- Piston rod for the cylinder that lifts a manipulator's forearm; 25 a year.
- Datum: centre of the rod-end pin. A steel eye with a flat 24 mm from it must be joined on permanently.
- The seals and wiper fit a 28 mm rod.
- The piston has a 16 mm bore. It is clamped over 15 mm, from 293 to 308 mm, by an M16×1.5 lock nut 16.4 mm high. Nothing may stand out beyond the piston's end at 335 mm.
- Oil must not leak past the rod through the piston's bore. An O-ring of 2 mm cord is available.
- Push 37 kN, pull 26 kN. Stroke 185 mm, 570 mm between pins when extended.
- The exposed rod meets grit and water.

The rod must weld to its eye and resist grit, so it is S355, turned, ground and hard-chromed. Buckling is no danger: a 28 mm rod over 570 mm carries π²EI/L² = 192 kN, against 37.

At the eye, a 9 mm bevel leaves a 10 mm core, so the weld takes up most of the section. At the other end the rod steps down to a shoulder for the piston, a plain 15.94 mm spigot and the M16×1.5 thread. It ends 1 mm inside the piston.

The O-ring sits in a groove on the spigot, 2.65 mm wide and 13 mm at its root. That is the weakest section: 25.6 kN on 133 mm² is 193 MPa before the nut's preload, against a yield of 345 at this thickness. Beyond the shoulder, a 3 mm taper lets the gland's seal slide on from the threaded end without being cut.

CAD program (build123d, mm):

```python
"""Third rod."""

from collections import namedtuple
from build123d import *

Bore = namedtuple("Bore", "bore tube rod thread pocket sensor seal neck bevel")  # the cap's neck and the rod's bevel are welded to the eyes
SMALL = Bore(50, 62, 28, 16, 36, 54, 3, 36, 9)
Ram = namedtuple("Ram", "size stroke closed port_turn sensor_turn clamp pin")
THIRD_RAM = Ram(SMALL, 185, 385, 105, 200, 38, 25)
EYE_FLAT = 24
CAP_TOP = 50
PISTON_L = 42


def half_section(profile):
    return Face(Wire.make_polygon([(r, 0, z) for r, z in profile]))


NUT_SEAT = 27
SPIGOT_GROOVE = (34, 2.65, 1.5)


def grooved(r, root, start, width):
    return [(r, start), (root, start), (root, start + width), (r, start + width)]


def rod_profile(ram):
    """z = 0 is the base end of the piston."""
    size = ram.size
    R, major, spigot, top = size.rod / 2, size.thread / 2, size.thread / 2 - 0.03, ram.closed - CAP_TOP - EYE_FLAT
    return [(0, 1), (major - 1.2, 1), (major, 2.2), (major, NUT_SEAT + 2), (spigot, NUT_SEAT + 2), *grooved(spigot, major - SPIGOT_GROOVE[2], *SPIGOT_GROOVE[:2]), (spigot, PISTON_L),
            (R - 1, PISTON_L), (R, PISTON_L + 3), (R, top - size.bevel), (R - size.bevel, top), (0, top)]


profile = rod_profile(THIRD_RAM)

with BuildPart() as piece:
    revolve(half_section(profile), Axis.Z)

result = piece.part
```
